This is the glowing instep of a robot figure's foot, on a children's ride. Its datum is the middle of the leg's front face at deck level. That face is 112 mm wide, with 18 mm radii down its sides, rises upright for 107 mm, then slopes back at 27° to the level, with a 66 mm radius between. The slope ends 84 mm behind the face and 149 mm up, where the leg turns up again with a 30 mm radius. The part rests against the face, the slope and that turn.

Two M5 screws come from inside the leg, 27 mm each side of the middle and 28 mm up. A push-in light module for a 22 mm hole shines forward out of the leg, 47 mm up. A toe piece leaves 57 mm ahead of the face and 102 mm of width. The knee bulges out above, from 177 mm up at 102 mm behind the face to 195 mm up at 4 mm ahead. Shoes kick it, and rain reaches it. 400 are wanted each year.

One small module has to light the whole instep, so the part should be a closed, milky body that scatters light inside. HDPE does that, and it dents rather than cracks under a kick. Rotomoulding makes such a hollow piece in one go with a cheap mould, which suits 400 a year.

The wall is 3 mm. The back follows the leg's face and slope, so the lamp sits on them without a bracket, and the top stays 4 mm under the knee. The body is 100 mm wide, with a 68 mm crown that stands 9 mm further forward. The crown ends 53 mm ahead of the leg, clear of the toe piece. Large radii let the powder flow and leave no edge on the front to catch a shoe. The rim of the back has a 3 mm radius all round: a square one would stand 4.6 mm off the leg's rounded edges at the sides, where a shoe could catch it.

Two 7 mm holes in the back take M5 rivet nuts, and a 22 mm hole takes the module. No fastener shows from the front.

The part in build123d (millimetres):

```python
"""Toe lamp. The brief's datum lies at (0, -222, 145); -y is ahead and z is up."""

import math
from collections import defaultdict, namedtuple
from contextlib import suppress
from functools import cache
from build123d import *

Y = Vector(0, 1, 0)
Z = Vector(0, 0, 1)
CUT = Mode.SUBTRACT
KEEP = Mode.INTERSECT
WALL = 3
RIVET_NUTS = {4: (6, 8.7, 4.5), 5: (7, 9.8, 5.5), 6: (9, 11.2, 6.5)}  # give thin walls their threads: hole, depth as set, length of thread
NUT_HOLE = RIVET_NUTS[5][0]
LAMP_HOLE = 22
DECK = 145
HIP = 525
LEG_SIDE = [(-222, DECK, 21), (-222, 252, 66), (-138, 294, 30), (-150, 440, 80), (-112, HIP, 21), (104, HIP, 21), (66, 410, 90), (100, 250, 60), (104, 203, 21), (-85, DECK, 60)]
KNEE_SIDE = [(-120, 322, 30), (-226, 340, 42), (-222, 438, 70), (-118, 512, 40), (-30, 470, 60), (-50, 350, 60)]
TOE_SIDE = [(-262, DECK, 20), (-268, 258, 70), (-168, 320, 24), (-128, 312, 20), (-128, DECK, 20)]
Spot = namedtuple("Spot", "at out")  # a place on a face, and the way out of that face
Bore = namedtuple("Bore", "at out d depth tap ream", defaults=(False, False))
Window = namedtuple("Window", "plane points depth")  # routed from the plane's +z side


def spots(out, *points):
    return [Spot(Vector(p), Vector(out).normalized()) for p in points]


def flipped(cuts):
    """The same spots, bores or windows, mirrored to the part's other side."""
    flip = lambda v: Vector(-v.X, v.Y, v.Z)
    return [Window(Plane(flip(c.plane.origin), flip(c.plane.x_dir), flip(c.plane.z_dir)), [(u, -v, r) for u, v, r in c.points], c.depth)
            if isinstance(c, Window) else c._replace(at=flip(c.at), out=flip(c.out)) for c in cuts]


def both(cuts):
    return cuts + flipped(cuts)


def bores(places, d, depth, **how):
    return [Bore(s.at, s.out, d, depth, **how) for s in places]


def outline(points, inset=0.0):
    """The face inside a polygon of (u, v, corner radius), drawn in all round by inset."""
    if sum(a[0] * b[1] - a[1] * b[0] for a, b in zip(points, points[1:] + points[:1])) < 0:
        points = points[::-1]
    corners, count = [Vector(u, v) for u, v, _ in points], len(points)
    sides = [corners[(k + 1) % count] - corners[k] for k in range(count)]
    ways = [s.normalized() for s in sides]
    turns = [math.atan2(ways[k - 1].cross(ways[k]).Z, ways[k - 1].dot(ways[k])) for k in range(count)]
    wanted = [points[k][2] * math.tan(abs(turns[k]) / 2) for k in range(count)]
    room = [min(1, sides[k].length / max(wanted[k] + wanted[(k + 1) % count], 1e-9)) for k in range(count)]
    runs = []
    for k in range(count):
        reach, before, after = wanted[k] * min(room[k - 1], room[k]), Z.cross(ways[k - 1]), Z.cross(ways[k])
        radius, inward = reach / math.tan(turns[k] / 2), (before + after).normalized()
        if reach and (radius - inset) * radius > 0.01:
            centre = corners[k] - ways[k - 1] * reach + before * radius
            runs.append([centre - way * (radius - inset) for way in (before, inward, after)])
        else:
            runs.append([corners[k] + inward * (inset / math.cos(turns[k] / 2))])
    edges = []
    for run, following in zip(runs, runs[1:] + runs[:1]):
        if len(run) == 3:
            edges.append(Edge.make_three_point_arc(*run))
        if (following[0] - run[-1]).length > 1e-4:
            edges.append(Edge.make_line(run[-1], following[0]))
    return Face(Wire(edges)).clean()


def slab(points, start, end, edge=0, w=0, plane=Plane.YZ):
    """An outline on the plane, from start to end across it, with rounded edges; w: the face that far inside."""
    with BuildPart() as body:
        with BuildSketch(plane.offset(start + w)):
            add(outline(points, w))
        extrude(amount=end - start - 2 * w)
        if edge > w:
            rims = body.edges().group_by(Axis(plane.origin, plane.z_dir))
            fillet(rims[0] + rims[-1], edge - w)
    return body.part


def joined(bodies, less=(), within=None):
    with BuildPart() as body:
        for one in bodies:
            add(one)
        if within:
            add(within, mode=KEEP)
        for one in less:
            add(one, mode=CUT)
    return body.part


def cutter(cut):
    if isinstance(cut, Window):
        return slab(cut.points, -cut.depth, 1, plane=cut.plane)
    return Solid.make_cylinder(cut.d / 2, cut.depth + 2, Plane(cut.at + cut.out, z_dir=-cut.out))


def pierced(blank, cuts):
    with BuildPart() as piece:
        add(blank)
        if cuts:
            add([cutter(c) for c in cuts], mode=CUT)
    return piece.part


def creases(body):
    """The runs of edges where a body's faces meet in a hollow corner."""
    beside_edge, runs = defaultdict(list), []
    for face in body.faces():
        for edge in face.edges():
            beside_edge[edge].append(face)
    for edge, faces in beside_edge.items():
        first, second = (face.normal_at(edge @ 0.5) for face in (faces[0], faces[-1]))
        if first.get_angle(second) > 60 and body.solid().is_inside(edge @ 0.5 + (first - second).normalized() * 0.2):
            met = [run for run in runs if any((edge @ a - other @ b).length < 0.01 for other in run for a in (0, 1) for b in (0, 1))]
            runs = [run for run in runs if run not in met] + [sum(met, [edge])]
    return runs


@cache
def cavity(skin, wall, melt):
    """The room inside a rotomoulding. The melt lies round each crease, with a radius of so many walls; one that fades out is left sharp."""
    room = skin(wall)
    for run in creases(room):
        with suppress(ValueError):
            room = room.fillet(melt * wall, [edge for edge in room.edges() if any((edge @ 0.5 - old @ 0.5).length < 0.01 for old in run)] or run)
    return room


TOE_LED = spots(Y, (0, LEG_SIDE[0][0], 192))
TOE_SCREWS = both(spots(Y, (27, LEG_SIDE[0][0], 173)))
BACK_EDGE = 3  # radius on the rim of the back, which stands off the leg's rounded sides


@cache
def toe_lamp_skin(w):
    rim = slab(TOE_SIDE, -50, 50, 13, w)
    crown = slab([(y - 9, z + 5 * (z > DECK) + 3, r + 6) for y, z, r in TOE_SIDE], -34, 34, 22, w)
    instep = slab([(LEG_SIDE[0][0], 100, 0), *LEG_SIDE[1:4], (60, 440, 0), (60, 100, 0)], -70, 70, 0, -w)
    body = joined([rim, crown], [instep, slab(KNEE_SIDE, -70, 70, 0, -w - 1)])
    with BuildPart() as lamp:
        add(body)
        if BACK_EDGE > w:
            fillet(lamp.edges().filter_by(Axis.Z), BACK_EDGE - w)  # from the two upright edges it runs on round the whole rim
    return lamp.part


TOE_LAMP_CUTS = bores(TOE_SCREWS, NUT_HOLE, WALL) + bores(TOE_LED, LAMP_HOLE, WALL)
skin = toe_lamp_skin
wall = WALL
cuts = TOE_LAMP_CUTS
melt = 0.9

result = pierced(joined([skin(0)], [cavity(skin, wall, melt)]), cuts)
```
